Two arms reach out of the base of a bed-top leg exerciser and hold the hip pivots of its moving frame. Design one that serves on either side. Datum: the pivot axis, with x toward the foot and y from the machine's middle plane.

- Pivot: a 9.95 mm journal comes from the inside and seats in the arm, whose inner face is at y = 142. An M6 screw from outside draws it in.
- The moving leg tube is centred at y = 132. It rises from the pivot before it turns toward the foot, and passes over the arm with its underside at least 29 mm above the pivot axis.
- Base: three M5 screws come from below at x = 158, 175 and 192, y = 97. The seat there is flat, from x = 147.5 to 202.5, and 7 mm below the pivot axis.
- From x = 143 the base's rim fills y = 131 to 159. The cover's opening at y = 97 is 19 mm wide and leaves 9.5 mm above the pivot axis.
- Load per arm: 360 N pulling away from the base, and 100 N down.
- 4,000 a year.

The pivot lies outside the leg tube, but the base's rim blocks the straight way back. The arm therefore steps 50 mm inward through two 35° bends of 60 mm radius. Bent 18 mm rod in 6063-T6 needs no weld and passes the cover's opening. The rod is bent in T4 and then aged to T6: the bends stretch its outside by 9/60 = 15 %, and T6 stands only 8 to 12 %.

The tip is milled to 10 mm between flats. A counterbore 10 mm wide and 4 mm deep takes the journal, with a 6.2 mm hole for its screw.

The tail has flats 2 mm deep above and below. The lower one sits on the base so that the arm can't roll; the upper one lets the same arm be turned over for the other side. The M5 threads go right through for the same reason.

At the first thread, 100 N x 158 mm on about 304 mm³ gives 52 MPa. The pull, 35 mm off the tail's line, adds about 26 MPa, 2 of it plain tension. Both together stay well below yield. Powder coating finishes it, with the counterbore and the threads masked: a coat of 0.06 mm or more on the wall would close the journal's 0.05 mm of play.

The part in build123d (millimetres):

```python
"""Fork arm. The right arm; the left one is the same, turned over.

The origin lies on the pivot axis in the middle of the tip's thickness, at the brief's y = 147.
Here y runs inward, so that the screws at the brief's y = 97 are at y = 50; z points up.
"""

import math
from build123d import *

def sin(degrees):
    return math.sin(math.radians(degrees))


def cos(degrees):
    return math.cos(math.radians(degrees))


def put(origin, z=(0, 0, 1), x=None):
    """The place at origin whose Z and X point as given."""
    return Plane(origin, x_dir=x, z_dir=z).location


def both(*points):
    """Each (x, y) on the right and on the left."""
    return [(x, side * y) for x, y in points for side in SIDES]


SIDES = (-1, 1)
X, Y, Z = Vector(1, 0, 0), Vector(0, 1, 0), Vector(0, 0, 1)
ARM_D = 18
ARM_FLAT = 10
ARM_OFFSET = 50
ARM_R = 60
ARM_ANGLE = 35
ARM_X, ARM_FLAT_X, ARM_SCREWS = (-9, 32, 202), 16, (158, 175, 192)  # tip, first bend and end; the flats' end; the screws under it
ARM_SEAT_X = 147
ARM_SEAT_T = 2
FLAT_CUTTER = 10
ARM_SLANT = (ARM_OFFSET - 2 * ARM_R * (1 - cos(ARM_ANGLE))) / sin(ARM_ANGLE)
ARM_TAIL = ARM_X[2] - ARM_X[1] - 2 * ARM_R * sin(ARM_ANGLE) - ARM_SLANT * cos(ARM_ANGLE)
ARM_PATH = ((ARM_X[0], 0), 0, [ARM_X[1] - ARM_X[0], (ARM_R, ARM_ANGLE), ARM_SLANT, (ARM_R, -ARM_ANGLE), ARM_TAIL])
SLEEVE_PILOT = 4


def course(start, heading, steps):
    """A centre line in XY: a number is a straight, (radius, degrees) a bend, to the left if positive."""
    edges, here = [], Vector(start)
    for step in steps:
        way = X.rotate(Axis.Z, heading)
        if isinstance(step, tuple):
            radius, angle = step
            end = here + way.rotate(Axis.Z, angle / 2) * 2 * radius * abs(sin(angle / 2))
            edges.append(Edge.make_tangent_arc(here, way, end))
            heading += angle
        else:
            end = here + way * step
            edges.append(Edge.make_line(here, end))
        here = end
    return Wire(edges)


def bent_tube(path, diameter, wall=0):
    line = course(*path)
    with BuildPart() as tube:
        with BuildSketch(Plane(line @ 0, x_dir=Z, z_dir=line % 0)):
            Circle(diameter / 2)
            if wall:
                Circle(diameter / 2 - wall, mode=Mode.SUBTRACT)
        sweep(path=line)
    return tube.part


tail = ARM_X[2] - ARM_SEAT_X
with BuildPart() as arm:
    add(bent_tube(ARM_PATH, ARM_D))
    with BuildSketch():
        with Locations(*both((ARM_FLAT_X - 15, (ARM_FLAT + FLAT_CUTTER) / 2))):
            SlotCenterToCenter(30, FLAT_CUTTER)
        with Locations(*[(x, ARM_OFFSET) for x in ARM_SCREWS]):
            Circle(5 / 2)
    extrude(amount=ARM_D, both=True, mode=Mode.SUBTRACT)
    with BuildSketch(Plane.XZ.offset(-ARM_OFFSET)):
        with Locations(*both((ARM_X[2], (ARM_D + FLAT_CUTTER) / 2 - ARM_SEAT_T))):
            SlotCenterToCenter(2 * tail, FLAT_CUTTER)
    extrude(amount=ARM_D, both=True, mode=Mode.SUBTRACT)
    with Locations(put((0, ARM_FLAT / 2, 0), Y)):
        CounterBoreHole(6.2 / 2, 10 / 2, SLEEVE_PILOT, ARM_FLAT)

result = arm.part
```
